Where a stepper's post enters its base there is an open ring-shaped gap and a raw step. A cover is wanted. Datum: the socket's upper rim.

- The post is 60 mm in diameter and passes through the cover.
- The socket is 65 mm outside and 60.6 mm inside at the rim.
- Screws with washers sit round the socket, and the washers come within 5 mm of the rim. They must stay accessible.
- The post is clear for 150 mm above the rim.
- The cover slides on over the post's lower end before the post is fitted. It carries no load, but shoes and hands will knock it.
- Sweat and household cleaners reach it.
- 20,000 a year, with no fasteners if possible.

The washers leave no room for a skirt down the socket, so the cover simply stands on the rim and its own weight keeps it there. It is 68 mm across at the bottom, 1.5 mm beyond the socket all round, which hides the edge. From there it tapers to about 64 mm at the top, 50 mm up.

Only the top of the bore fits the post closely, with 0.15 mm a side. Below that it widens to 0.9 mm more. This is the draft for a core that runs right through the mould, and it lets the collar slide on easily.

The wall goes from about 3 mm at the foot, where shoes hit it, to 1.8 mm at the top. Polypropylene withstands knocks, sweat and cleaners, and it is injection moulded in black, so it needs no paint.

The part in FreeCAD (millimetres):

```python
"""Collar."""

import FreeCAD as App
import Part
from FreeCAD import Vector

SOCKET = (65, 3.5)
LOWER_POST = (60, 1.5)
COLLAR_H = 50

bore = LOWER_POST[0] / 2 + 0.15

profile = Part.makePolygon([
    Vector(bore + 0.9, 0, 0),
    Vector(SOCKET[0] / 2 + 1.5, 0, 0),
    Vector(bore + 1.8, 0, COLLAR_H),
    Vector(bore, 0, COLLAR_H),
    Vector(bore + 0.9, 0, 0),
])
collar = Part.Face(profile).revolve(Vector(0, 0, 0), Vector(0, 0, 1), 360)

# Round the outer top edge
top_edges = [
    e for e in collar.Edges
    if isinstance(e.Curve, Part.Circle) and e.Curve.Center.z > COLLAR_H / 2
]
outer_edge = max(top_edges, key=lambda e: e.Curve.Radius)
result = collar.makeFillet(1, [outer_edge])

Part.show(result)
```
